Design one level of a filter magazine. Datum: the disc's axis and top face.

- It carries 16 filters, 47 across and 0.11 g each, centred on radius 130 every 22.5°. A central rod of 16 passes through.
- A fork lifts each filter from below, coming from outside. Its three tines are 3 wide, at 0 and ±14.5 from the seat's radial line, and reach up to 10 past the seat's centre toward the axis. An arc of outer radius 16 joins them on the outer side.
- Locators with studs of 2.9 stand at radius 138.4 midway between seats, and at radius 102.25 on the seats' lines.
- At 90°, 225° and 337.5° earthing contacts with shanks of 6 take the inner locator's place and bear the level above.

Charge must drain to the contacts. Twenty discs, without locators and contacts, may weigh 4.7 kg. Air must pass through the stack. We need 500 a year.

The disc has to be light, conductive on its surface and full of accurate holes. A circuit board does all three: FR4, 2.4 thick, drilled and routed, with plated copper that the contacts are soldered to. At about 477 cm² the laminate weighs 212 g. Copper of 35 µm all over both faces would add a net 24 g and bring twenty discs to 4.7 kg, all that is allowed, so it is etched to a fine mesh that covers half: 224 g each, and twenty make 4.5 kg.

Each seat is an opening of 39 under the 47 filter, which leaves a ledge of 4. Its mouth is 36 wide and runs out through the edge, so the tines, 32 over all, pass with 2 on each side. Two fingers 3 wide at ±5 reach in between the tines and bear the middle of the filter; they clear the centre tine by 2.

The outside is 292. Between neighbouring openings 11.7 of board remains, enough for the locator's 3 mm hole. The rod's hole is 16.6 and the contacts' holes are 6.1. Four holes of 26 at radius 66 let air through.

The model, in CadQuery:

```python
"""Magazine disc. z = 0 is its underside; the brief's datum, the top face, is at z = 2.4."""

import math
import cadquery as cq


def polar(r, angle, z=0):
    return (r * math.cos(math.radians(angle)), r * math.sin(math.radians(angle)), z)


def ring(r, count, z, start=0):
    return [polar(r, start + 360 * k / count, z) for k in range(count)]


def both(half, about=0):
    return (about - half, about + half)


FILTER_D = 47
CLOSE_CIRCLE, EASY_CIRCLE = FILTER_D + 0.2, FILTER_D + 0.5  # clear circles of the cones that locate a filter: close for the two at the rim, easy for the inner one
SEATS = 16
SEAT_R = 130
SEAT_STEP = 360 / SEATS
DISC_R, DISC_T = 146, 2.4
POCKET_D, MOUTH_W, FINGER_Y, FINGER_W, FINGER_TIP = 39, 36, 5, 3, 4
CONE_D = 8
CONE_PIN = 3
CONTACT_PIN = 6
CONE_R, RIM_CONE_REACH = (EASY_CIRCLE + CONE_D) / 2, (CLOSE_CIRCLE + CONE_D) / 2  # from the seat's centre to its inner cone and its two rim cones
RIM_CONE_R = SEAT_R * math.cos(math.pi / SEATS) + math.sqrt(RIM_CONE_REACH**2 - (SEAT_R * math.sin(math.pi / SEATS)) ** 2)
CONTACT_SEATS = (4, 10, 15)  # uneven, so that the discs stack one way only
DISC_CONES = ring(RIM_CONE_R, SEATS, 0, SEAT_STEP / 2) + [polar(SEAT_R - CONE_R, k * SEAT_STEP) for k in range(SEATS) if k not in CONTACT_SEATS]
DISC_CONTACTS = [polar(SEAT_R - CONE_R, k * SEAT_STEP) for k in CONTACT_SEATS]
VENT_D, VENT_R = 26, 66
ROD_D = 16


def seat_pocket():
    """The opening under a filter, its mouth toward +x: three slots for the tines between two fingers."""
    mouth = cq.Workplane("XY").center(20, 0).rect(40, MOUTH_W).extrude(DISC_T)
    fingers = (
        cq.Workplane("XY")
        .pushPoints([(FINGER_TIP - 15, y) for y in both(FINGER_Y)])
        .slot2D(30, FINGER_W)
        .extrude(DISC_T)
    )
    return (
        cq.Workplane("XY")
        .circle(POCKET_D / 2)
        .extrude(DISC_T)
        .union(mouth)
        .cut(fingers)
        .edges("|Z")
        .filter(lambda e: e.Center().x < -15 and abs(e.Center().y) > 1)
        .fillet(1)
    )


pocket = seat_pocket().val()
pockets = (
    cq.Workplane("XY")
    .polarArray(SEAT_R, 0, 360, SEATS)
    .eachpoint(lambda loc: pocket.moved(loc))
)

disc = (
    cq.Workplane("XY")
    .circle(DISC_R)
    .circle(ROD_D / 2 + 0.3)
    .extrude(DISC_T)
    .cut(pockets)
    .polarArray(VENT_R, SEAT_STEP, 360, 4)
    .circle(VENT_D / 2)
    .cutThruAll()
    .pushPoints(DISC_CONES)
    .circle(CONE_PIN / 2)
    .cutThruAll()
    .pushPoints(DISC_CONTACTS)
    .circle(CONTACT_PIN / 2 + 0.05)
    .cutThruAll()
)

result = disc
```
